The core of a right-hand face mill carries 14 evenly spaced blades. Heights count from its back, on a 95 mm arbor flange. A 38.10 mm pilot centres it, two 15.88 mm keys needing 9.5 mm depth drive it with 270 N m, and a screw with a 48 mm head holds it.

Each blade is a 4° wedge, 20 mm wide and 7.5 mm thick at its outer corner, with 90° serrations behind at 1.5875 mm pitch, one crest at its inner edge. The corner lies at radius 63.5 mm, height 48.1 mm. There the smooth face is 11.0 mm behind a parallel radius, its top leaning 9° forward; the tail is 28 mm lower. Blades are pressed in from the front at 10 kN and driven out from behind. Each takes 1,500 N backward and sheds a 14 mm² chip, seen along the axis. We need 300 a year.

Fourteen wedges at 10 kN each spread the slots, so I want a tough steel that needs no quench after cutting: 42CrMo4 bar, already at about 30 HRC. It is turned to 118 × 45.3 mm, which leaves the blades 4.5 mm proud of the rim, and then milled.

The slots run right through, so that a wire can cut the serrations and a drift can reach the blades. Each floor lies 2.4 mm beyond the blade's inner edge and ends in a 0.75 mm radius round where the land bends. A 16 mm groove ahead of each blade gives about 100 mm² for a chip that curls up to some 70.

The back bears on an 82 mm pad, inside the slots, which come out at about 44 mm radius. The drive slot is 16.13 mm wide and 10.5 mm deep, well below the blade tails. A 68 mm recess clears the screw head by 10 mm all round. Bore and pad are ground last, with the blades pressed in.

The model, in CadQuery:

```python
"""Body."""

from math import cos, radians, sin, tan
import cadquery as cq

CUT_D = 127
HEIGHT = 50.8
BLADES = 14
RADIAL_RAKE = 10
AXIAL_RAKE = 9
FIRST_BLADE = -2  # from the drive slot, which runs out through two blade slots, below the blades
BODY_D = 118
BODY_H = 45.3
RIM_CHAMFER = 3
PAD_D = 82  # the ground back that seats on the arbor's flange
PAD_H = 1.5  # the rim stands this far clear of the flange
BORE_D = 38.1  # ASME B94.19 shell mill, for a 1-1/2 in arbor
BORE_L = 27
BORE_CHAMFER = 1.5
DRIVE_W = 16.13  # ASME B94.19, 16.08 to 16.18, for the arbor's two 5/8 in keys; the slot runs right across
DRIVE_DEPTH = 10.5
DRIVE_FILLET = 1  # above the keys
RECESS_D = 68  # takes the head of the 3/4-16 arbor screw
RECESS_FILLET = 1.2
MOUTH_D = 77
MOUTH_DEPTH = 6
BLADE_W = 20
BLADE_T = 7.5  # over the serrations, at the corner
CORNER = 2.7  # at 45 degrees
TAPER = 4  # self-locking; end thrust seats it harder
GRIP = 0.01  # pressing the blade in at 10 kN strains each wall of the slot this far
PITCH = 25.4 / 16
CREST_CUT = 0.15
GROOVE_DEPTH = PITCH / 2 - CREST_CUT
RIBS = 10  # in the slot; the rim cuts the outer ones away
SLOT_DEPTH = BLADE_W + 1.5 * PITCH  # from the corner; room to set the blade one serration in
RELIEF_DEPTH = 1.5  # the serrated wall runs out into the floor
RELIEF_R = 0.75
FLUTE_D = 16
FLUTE_IN = 0.3  # its axis, inside the corner
FLUTE_AHEAD = 6  # and ahead of the cutting face
GASH_ABOVE = 2  # the gash's axis leaves the flute's above the corner
GASH_SWING = 16  # toward the blade's inner end
GASH_SLOPE = 9
GASH_L = 24
BLEND_R = 2  # over the ridge between the two
CORNER_X = CUT_D / 2 * cos(radians(RADIAL_RAKE))
CORNER_Y = -CUT_D / 2 * sin(radians(RADIAL_RAKE))
SEAT = cq.Location((CORNER_X, CORNER_Y, HEIGHT - CORNER * cos(radians(AXIAL_RAKE))), (1, 0, 0), 90 - AXIAL_RAKE)
BACK = cq.Location((-BLADE_W, 0, BLADE_T), (1, 0, 0), 90 + TAPER)
FLUTE = cq.Location((-FLUTE_IN, 0, -FLUTE_AHEAD), (0, 1, 0), GASH_SWING)
FLOOR, RIB = BLADE_W - SLOT_DEPTH, CREST_CUT - GRIP - GROOVE_DEPTH  # the slot's floor and its ribs' crests, in BACK
STATIONS = [cq.Location((0, 0, 0), (0, 0, 1), FIRST_BLADE + 360 / BLADES * k) for k in range(BLADES)]


def serrated_wall():
    """The slot's back wall across its ribs, from the rim to the floor, in the frame BACK."""
    points = []
    for k in range(RIBS - 1, -2, -1):
        points += [(k * PITCH + GROOVE_DEPTH, RIB), (k * PITCH, RIB + GROOVE_DEPTH), (k * PITCH - GROOVE_DEPTH, RIB)]
    return points + [(FLOOR, RIB)]


def chip_path():
    """The axis of flute, blend and gash, in the frame FLUTE."""
    slope = radians(GASH_SLOPE)
    setback = (FLUTE_D / 2 + BLEND_R) * tan(radians(90 - GASH_SLOPE) / 2)  # from the corner to the ends of the blend
    return (
        cq.Workplane("XY")
        .moveTo(0, -HEIGHT)
        .lineTo(0, GASH_ABOVE - setback)
        .tangentArcPoint((-setback * cos(slope), GASH_ABOVE + setback * sin(slope)), relative=False)
        .lineTo(-GASH_L, GASH_ABOVE + GASH_L * tan(slope))
    )


def make_slot():
    """The room of one blade: a serrated wall, a floor, and a smooth wall that closes in toward the back."""
    profile = [(BLADE_W, RIB), *serrated_wall(), (FLOOR, -2 * BLADE_T), (BLADE_W, -2 * BLADE_T)]
    relief = (
        cq.Workplane("XY", origin=(FLOOR, RIB - RELIEF_R, -HEIGHT))
        .slot2D(2 * RELIEF_DEPTH, 2 * RELIEF_R)
        .extrude(2 * HEIGHT)
    )
    room = (
        cq.Workplane("XY", origin=(0, 0, -HEIGHT))
        .polyline(profile)
        .close()
        .extrude(2 * HEIGHT)
        .union(relief)
    )
    behind_face = cq.Workplane("XY", origin=(0, 0, GRIP)).box(
        4 * HEIGHT, 4 * HEIGHT, HEIGHT, centered=(True, True, False)
    )
    return cq.Workplane(obj=room.val().moved(BACK)).intersect(behind_face).val().moved(SEAT)


def make_chip_room():
    """What is cut away ahead of one blade."""
    room = cq.Workplane("XZ", origin=(0, -HEIGHT, 0)).circle(FLUTE_D / 2).sweep(chip_path())
    return room.val().moved(SEAT * FLUTE)


slot, chip_room = make_slot(), make_chip_room()
body = (
    cq.Workplane("YZ")
    .moveTo(BORE_D / 2 + BORE_CHAMFER, 0)
    .lineTo(PAD_D / 2, 0)
    .lineTo(PAD_D / 2 + PAD_H, PAD_H)
    .lineTo(BODY_D / 2, PAD_H)
    .lineTo(BODY_D / 2, BODY_H - RIM_CHAMFER)
    .lineTo(BODY_D / 2 - RIM_CHAMFER, BODY_H)
    .lineTo(MOUTH_D / 2, BODY_H)
    .lineTo(RECESS_D / 2, BODY_H - MOUTH_DEPTH)
    .lineTo(RECESS_D / 2, BORE_L + RECESS_FILLET)
    .tangentArcPoint((-RECESS_FILLET, -RECESS_FILLET))
    .lineTo(BORE_D / 2 + BORE_CHAMFER, BORE_L)
    .lineTo(BORE_D / 2, BORE_L - BORE_CHAMFER)
    .lineTo(BORE_D / 2, BORE_CHAMFER)
    .close()
    .revolve(360, (0, 0, 0), (0, 1, 0))
)

# drive slot
body = body.cut(cq.Workplane("XY").box(CUT_D, DRIVE_W, 2 * DRIVE_DEPTH).edges("|X").fillet(DRIVE_FILLET))

for station in STATIONS:
    body = body.cut(cq.Workplane(obj=slot.moved(station)))
    body = body.cut(cq.Workplane(obj=chip_room.moved(station)))

result = body
```
